Detergent enters a pressure washer's outlet through this fitting, which also holds the seat of a non-return valve. It goes into an M10 x 1 port, tapped 9.5 mm deep, on a copper ring 1 mm thick; measured from the port's face, a 4 mm ball comes up from below on a spring and, when shut, has its centre 0.05 mm below the face, pressing on a 3 x 1.5 mm O-ring that the fitting must keep from following the ball. A soft hose of 6.3 mm bore pushes on outside, the valve holds back up to 240 bar, about 5 mm2 must stay open round the ball for suction, and 6,000 fittings are used a year.

Detergent and water suggest brass, and the shape is a lathe job from 14 mm hexagon bar, which supplies the spanner flats for free.

The O-ring is the delicate point. Suction and the moving ball would pull it out of an open recess, so it lies in an undercut, 5.9 mm across and 1.6 mm high, above a 4.8 mm bore. The ring is 6 mm across and cannot drop through. The same bore guides the ball and leaves 18.1 - 12.6 = 5.5 mm2 open round it. Above the ring the passage narrows to 2.5 mm, which backs the ring against pressure from below.

At 240 bar the port pushes the fitting out with about 2 kN. Some 6 mm of engaged M10 x 1 thread carries this at roughly 23 MPa of shear.

The tail is 6.6 mm with a 7.2 mm barb, which stretches the 6.3 mm hose, and tapers to 5.6 mm so that the hose starts easily.

The part in CadQuery (millimetres):

```python
"""Chemical barb. The port's face lies at z = BARB_Z, and the hose end points up."""

import math

import cadquery as cq

M10 = (10, 1)
BARB_FLATS = 14
BARB_Z = 42
SOAP_BORE, SOAP_GROOVE = 4.8, (5.9, BARB_Z + 0.4, BARB_Z + 2)


def turned(profile):
    """A body of revolution from a closed run of (diameter, z)."""
    return cq.Workplane("XZ").polyline([(d / 2, z) for d, z in profile]).close().revolve(360, (0, 0, 0), (0, 1, 0))


def rod(d, z0, z1):
    return cq.Workplane("XY", origin=(0, 0, z0)).circle(d / 2).extrude(z1 - z0)


def hexagon(flats, z0, z1):
    return cq.Workplane("XY", origin=(0, 0, z0)).polygon(6, flats / math.cos(math.pi / 6)).extrude(z1 - z0)


def head(flats, z0, z1):
    """Corners of a chamfered hexagon."""
    return [(flats - 0.4, z0), (1.16 * flats, z0 + 0.09 * flats), (1.16 * flats, z1 - 0.09 * flats), (flats - 0.4, z1)]


def stud(d, pitch, tip, shoulder):
    """Corners of a thread from its tip to the relief at its shoulder."""
    root, relief = round(d - 1.5 * pitch, 1), shoulder - round(2 * pitch)
    return [(root, tip), (d, tip + (d - root) / 2), (d, relief), (root, relief), (root, shoulder)]


BARB = [
    (0, BARB_Z - 8),
    *stud(*M10, BARB_Z - 8, BARB_Z + 1),
    *head(BARB_FLATS, BARB_Z + 1, BARB_Z + 7),
    (6.6, BARB_Z + 7),
    (6.6, BARB_Z + 19),
    (7.2, BARB_Z + 19),
    (5.6, BARB_Z + 25),
    (0, BARB_Z + 25),
]

result = (
    turned(BARB)
    .intersect(hexagon(BARB_FLATS, BARB_Z - 8, BARB_Z + 25))
    .cut(rod(SOAP_BORE, BARB_Z - 8, SOAP_GROOVE[2]))
    .cut(rod(2.5, BARB_Z - 8, BARB_Z + 25))
    .cut(rod(*SOAP_GROOVE))
)
```
